A latch lever turns about this piece by some 10 degrees each time a rack rail is fitted or removed. Two fixed ears, 18.4 mm over their outer faces, hold it, and the lever's two lugs lie just inside them. All four have punched 3 mm holes. The latch passes on 100 N from the rail and 23 N from its spring. The piece goes in from one side after the neighbours have been plated and hardened, so it must be secured without hammering or heat. It must not work out in service. Indoors, 80,000 a year.

A headed pin with a clip needs only a push and a snap, so plated neighbours come to no harm. I cold head it from C10C, roll the groove and zinc plate it.

The shank is 2.8 mm, which leaves 0.2 mm in the punched holes. Strength doesn't decide it: 123 N over two shear planes of 6.2 mm² is 10 MPa.

The head is 5 mm across and 1 mm thick, and rests on one ear. The groove, 2.3 mm in diameter and 0.65 mm wide, takes a standard E-clip 0.6 mm thick. The standard gives that clip to shafts of 3 to 4 mm, so its hold on 2.8 mm is to be tested. The groove begins 0.2 mm beyond the other ear, so the clip clears it. Another 1.2 mm of shank behind the groove backs the clip, and a 0.3 mm chamfer at the tip leads the pin through the four holes.

The model, in FreeCAD:

```python
"""Pivot."""

import FreeCAD as App
import Part
from FreeCAD import Vector

PLAY = 0.2
PIVOT_D = 2.8
PIVOT_HEAD = 5
PIVOT_K = 1
CLIP_BORE = 2.3
GROOVE_W = 0.65
PIVOT_END = 1.2
SADDLE_H = 18.4
GROOVE_Z = -SADDLE_H / 2 - PLAY


def turned(points):
    """A round piece from its half section, in r and z."""
    outline = [Vector(r, 0, z) for r, z in points]
    face = Part.Face(Part.makePolygon(outline + outline[:1]))
    return face.revolve(Vector(0, 0, 0), Vector(0, 0, 1), 360)


PIVOT_TIP = GROOVE_Z - GROOVE_W - PIVOT_END
PIVOT_TOP = [
    (PIVOT_D / 2, SADDLE_H / 2),
    (PIVOT_HEAD / 2, SADDLE_H / 2),
    (PIVOT_HEAD / 2, SADDLE_H / 2 + PIVOT_K),
    (0, SADDLE_H / 2 + PIVOT_K),
]
PIVOT_FOOT = [(0, PIVOT_TIP), (PIVOT_D / 2 - 0.3, PIVOT_TIP), (PIVOT_D / 2, PIVOT_TIP + 0.3)]

low, high = GROOVE_Z - GROOVE_W, GROOVE_Z

result = turned([
    *PIVOT_FOOT,
    (PIVOT_D / 2, low),
    (CLIP_BORE / 2, low),
    (CLIP_BORE / 2, high),
    (PIVOT_D / 2, high),
    *PIVOT_TOP,
])
Part.show(result)
```
